The lower end of a router's vertical axis needs a plate that stops the slide. Positions are from the middle of the fixed column's front face, at its lower end. The column is 156 mm wide and 50 deep, with M6 threads in its end, 56 mm to each side, 13 and 38 behind the face.

A buffer with an M6 stud, 10 long, stands 18 to the left and 29 in front, pointing up. A folded cover ends on the plate, 41 to 49.5 in front. Thin side covers, 153.6 apart inside, are each held by an M4 screw 25 in front and 6 below the column. The moving head passes 54 in front. If the drive runs on, the buffer pushes down with 2.6 kN. Wood dust, no water. 300 a year.

The buffer pushes the plate off the column, 42 mm ahead of the front screws, and bends it with 2.6 kN x 42 mm = 110 N m. A 12 mm plate of 6061-T6 sees about 35 MPa at the counterbores, against a yield of about 275, so the buffer's 10 mm stud and the sunk heads set the thickness. The buffer stands left of the middle, so the left front screw takes about 3.3 kN and the right one 1.7 kN.

It is milled from plate, 153.6 mm wide to fit between the side covers, and reaches from the column's rear to 49 mm in front. That carries the buffer and the folded cover's end and leaves 5 mm to the moving head.

Four M6 heads are sunk 6.5 mm from below, so nothing hangs under the plate. The buffer's thread goes right through. The M4 threads for the side covers lie in the edges at mid thickness, and are drilled in a jig. The plate is anodised black.

The model, in CadQuery:

```python
"""Z foot plate. Its underside is z = 0, 12 mm below the column's end; the front is toward -y."""

import cadquery as cq

SHEET = 1.2
PLATE_T = 12
HEAD_W = 156
Z_BASE_D = 50
Z_END_W, Z_END_Y = HEAD_W - 2 * SHEET, -49
Z_BUFFER_STUD = 6
Z_BUFFER_AT = (-18, -29)
PITCH = {3: 0.5, 4: 0.7, 5: 0.8, 6: 1, 8: 1.25, 10: 1.5, 12: 1, 16: 2}  # M12 is a fine thread
CORE = {3: 2.5, 4: 3.3, 5: 4.2, 6: 5, 8: 6.8, 10: 8.5, 12: 11, 16: 14}
CLEAR = {3: 3.4, 4: 4.5, 5: 5.5, 6: 6.6, 8: 9, 10: 11}
COUNTERBORE = {3: 6, 4: 8, 5: 9.5, 6: 11, 8: 14.5, 10: 17.5}

Z_END_SCREWS = [(x, 25.5 + y) for x in (-56, 56) for y in (-12.5, 12.5)]
HOOD_SCREWS_LOW = (-25,)

foot = (
    cq.Workplane("XY")
    .box(Z_END_W, Z_BASE_D - Z_END_Y, PLATE_T, centered=(True, False, False))
    .translate((0, Z_END_Y, 0))
    .edges("|Z")
    .fillet(2)
)

# Bolt holes, counterbored from the underside
bolt_holes = (
    cq.Workplane("XY")
    .pushPoints(Z_END_SCREWS)
    .circle(CLEAR[6] / 2)
    .extrude(PLATE_T)
    .pushPoints(Z_END_SCREWS)
    .circle(COUNTERBORE[6] / 2)
    .extrude(6.5)
)

# Tapped hole for the buffer's stud
buffer_hole = cq.Workplane("XY").center(*Z_BUFFER_AT).circle(Z_BUFFER_STUD / 2).extrude(PLATE_T)

# Tapped M4 holes for the hood, in both side edges
hood_points = [(y, 0) for y in HOOD_SCREWS_LOW]
edge_holes = (
    cq.Workplane("YZ", origin=(Z_END_W / 2, 0, PLATE_T / 2))
    .pushPoints(hood_points)
    .circle(4 / 2)
    .extrude(-9)
    .pushPoints(hood_points)
    .circle(CORE[4] / 2)
    .extrude(-(9 + 3 * PITCH[4]))
)

result = (
    foot.cut(bolt_holes)
    .cut(buffer_hole)
    .cut(edge_holes)
    .cut(edge_holes.mirror("YZ"))
)
```
